- Planet of a 9:1 reducer in a robot joint; three share the load.
- Sun: 12 teeth, module 0.5, 20°, shift +0.3, centre 13.5 mm from the planet's.
- Fixed ring: 96 internal teeth, shift −0.3, concentric with the sun.
- Bearing: a 5 × 8 × 10 mm needle cage runs directly in the planet, on a 5 mm pin.
- Sides: the carrier's faces stand 11.1 mm apart. A 0.5 mm washer, 10 mm across, lies on each; 0.1 mm of end play must remain.
- Peak load: 346 N at each mesh, 691 N on the bearing. The load reverses.
- Turns at up to 494 rpm on its pin, in grease.
- The joint's backlash must stay under 12 arcmin.
- 4,500 a year.

The centre distance and the two mating gears fix 42 teeth with a shift of −0.3. The faces fix the width: 11.1 − 2 × 0.5 − 0.1 = 10 mm.

Needles run straight on the bore, so teeth and race both need a hard skin. I use 16MnCr5: turned, drilled, hobbed, then case-hardened only 0.1 mm deep. A tooth is about 0.66 mm thick at the pitch circle, so a tough core remains. The 8 mm race and both faces are ground afterwards, within the case. The teeth are thinned by 0.012 mm for backlash.

Nine 2.7 mm holes through the web take out about 4 g. They leave 1.5 mm of metal to the race and to the tooth roots, and they start 0.5 mm outside the washers, whose running faces stay whole.

The part in CadQuery (millimetres):

```python
"""Planet gear."""

from math import acos, cos, hypot, pi, radians, sin, tan
import cadquery as cq

LEAD_IN = 0.3
PRESSURE_ANGLE = 20
MODULE, TEETH, SHIFT, BACKLASH = 0.5, 42, -0.3, 0.012
FACE = 10
RACE_D = 8
WEB_HOLES, WEB_HOLE_D, WEB_HOLE_R = 9, 2.7, 6.85
TIP_D = MODULE * (TEETH + 2 + 2 * SHIFT)


def polar(r, angle):
    return r * cos(radians(angle)), r * sin(radians(angle))


def flanks(addendum=1.0, dedendum=1.25):
    """For each tooth, the first on +x: its rising and its falling involute flank, as points."""
    m, n, alpha = MODULE, TEETH, radians(PRESSURE_ANGLE)
    pitch = m * n / 2
    base, tip, root = pitch * cos(alpha), pitch + m * (SHIFT + addendum), pitch + m * (SHIFT - dedendum)
    thick = m * (pi / 2 + 2 * SHIFT * tan(alpha)) - BACKLASH
    first, last = tan(acos(base / max(base, root))), tan(acos(base / tip))
    radii = [root] * (root < base) + [base * hypot(1, first + (last - first) * k / 4) for k in range(5)]

    def half(r):
        at = acos(min(base / r, 1))
        return (thick / (2 * pitch) + tan(alpha) - alpha - tan(at) + at) * 180 / pi

    return [([polar(r, k * 360 / n - half(r)) for r in radii], [polar(r, k * 360 / n + half(r)) for r in radii[::-1]]) for k in range(n)]


def toothed(teeth):
    """The closed outline along a row of flanks."""
    step = 360 / len(teeth)
    outline = cq.Workplane("XY").moveTo(*teeth[0][0][0])
    for k, ((up, down), (following, _)) in enumerate(zip(teeth, teeth[1:] + teeth[:1])):
        for point in up[1:-4]:
            outline = outline.lineTo(*point)
        outline = outline.spline(up[-4:], includeCurrent=True)
        outline = outline.threePointArc(polar(hypot(*up[-1]), k * step), down[0])
        outline = outline.spline(down[1:5], includeCurrent=True)
        for point in down[5:]:
            outline = outline.lineTo(*point)
        outline = outline.threePointArc(polar(hypot(*down[-1]), (k + 0.5) * step), following[0])
    return outline.close()


planet = (
    cq.Workplane("XY")
    .circle(TIP_D / 2)
    .circle(RACE_D / 2)
    .extrude(FACE)
    .edges("%CIRCLE")
    .chamfer(LEAD_IN)
    .intersect(toothed(flanks(1.1)).extrude(FACE))
    .faces(">Z")
    .workplane(origin=(0, 0, FACE))
    .polarArray(WEB_HOLE_R, 0, 360, WEB_HOLES)
    .hole(WEB_HOLE_D)
)

result = planet
```
